The last gear of a small reduction turns a lead screw, with up to 49 mN m at stall. The screw's end is 1.97 mm across, with a flat 0.75 mm from its axis over the last 1.8 mm. The driving pinion has 9 teeth, module 0.3, 20° pressure angle and profile shift +0.4, at 4.71 mm centre distance; the reduction is 22:9. From the gearbox's first plate, the screw's end lies at 3.9 mm, the pinion spans 3.5 to 5.7 mm, another wheel ends at 3.5 mm, and the second plate begins at 6.1 mm. A 2.1 mm shaft runs beside the gear, its axis also 4.71 mm away. Gear and screw are pushed into the gearbox together, end first, after the pinion is in place. It runs greased at up to 1,000 rpm; 20,000 a year.

The gear goes into mesh blind, so the teeth are bevelled by 0.25 mm on the leading face to ease them into the pinion's gaps. They overlap the pinion's teeth by 0.57 mm, so tooth can still butt on tooth over the other 0.32 mm; the screw is then turned a little, without force, until the gear slides in.

The ratio gives 22 teeth. The centre distance is 15.7 modules, and half the sum of the teeth is 15.5, so with +0.4 on the pinion the gear takes a shift of -0.2. It is then 7.08 mm across and passes the neighbouring shaft by 4.71 - 3.54 - 1.05 = 0.12 mm.

A D-shaped bore, 1.95 mm with its flat at 0.75 mm, is pressed on the screw's end. The flat carries the 49 mN m, so the drive does not hang on the press fit alone. The width is 1.8 mm, the length of the screw's flat, and the pinion covers all of it.

C360 brass is turned and drilled, the bore is broached, and the teeth are hobbed.

The part in FreeCAD (millimetres):

```python
"""Output gear. z = 0 is the face toward the gearbox's second plate, 5.7 mm from the first; z points to the first plate, and the bevelled face at the top leads."""

from math import acos, cos, pi, radians, sin, tan

import FreeCAD as App
import Part
from FreeCAD import Vector

JOURNAL_D = 1.97
FLAT_AT = 0.75  # from the axis to the flat that drives the screw
MODULE, PRESSURE_ANGLE, BACKLASH = 0.3, 20, 0.025
WHEEL_SHIFT = -0.2
TIP_CUT = 0.1  # of a module, off the pinions' tips, to leave them a land
OUTPUT_TEETH = 22
OUTPUT_W = 1.8
TOOTH_LEAD = 0.25  # on the output gear's teeth, which slide into mesh
OUTPUT_BORE = JOURNAL_D - 0.02  # pressed on the screw's flatted end


def tip_d(teeth, shift):
    return MODULE * (teeth + 2 + 2 * (shift - TIP_CUT if shift > 0 else shift))


def gear_outline(teeth, shift):
    """An involute spur gear with a tooth on +X."""
    pitch, alpha = MODULE * teeth / 2, radians(PRESSURE_ANGLE)
    base, tip, root = pitch * cos(alpha), tip_d(teeth, shift) / 2, pitch - MODULE * (1.25 - shift)
    start = max(base, root + 0.02)

    def involute(angle):
        return tan(angle) - angle

    def flank(r):
        thickness = MODULE * (pi / 2 + 2 * shift * tan(alpha)) - BACKLASH
        return thickness / (2 * pitch) + involute(alpha) - involute(acos(min(base / r, 1)))

    def at(r, angle):
        return Vector(r * cos(angle), r * sin(angle), 0)

    step, radii = 2 * pi / teeth, (start, (start + tip) / 2, tip)
    edges = []
    for k in range(teeth):
        a = k * step
        rising = [at(r, a - flank(r)) for r in radii]
        falling = [at(r, a + flank(r)) for r in reversed(radii)]
        edges += [
            Part.LineSegment(at(root, a - flank(start)), rising[0]).toShape(),
            Part.Arc(*rising).toShape(),
            Part.Arc(rising[-1], at(tip, a), falling[0]).toShape(),
            Part.Arc(*falling).toShape(),
            Part.LineSegment(falling[-1], at(root, a + flank(start))).toShape(),
            Part.Arc(at(root, a + flank(start)), at(root, a + step / 2), at(root, a + step - flank(start))).toShape(),
        ]
    return Part.Face(Part.Wire(edges))


gear = gear_outline(OUTPUT_TEETH, WHEEL_SHIFT).extrude(Vector(0, 0, OUTPUT_W))

bore = Part.makeCylinder(OUTPUT_BORE / 2, OUTPUT_W)
bore = bore.cut(Part.makeBox(OUTPUT_BORE, OUTPUT_BORE, OUTPUT_W, Vector(FLAT_AT, -OUTPUT_BORE / 2, 0)))
gear = gear.cut(bore)

# 45 degree lead on the teeth; the cone's seam is turned into a gap between two teeth
tip = tip_d(OUTPUT_TEETH, WHEEL_SHIFT) / 2
lead = Part.makeCone(tip - TOOTH_LEAD + OUTPUT_W, tip - TOOTH_LEAD, OUTPUT_W)
lead.rotate(Vector(0, 0, 0), Vector(0, 0, 1), 180 / OUTPUT_TEETH)

result = gear.common(lead)
Part.show(result)
```
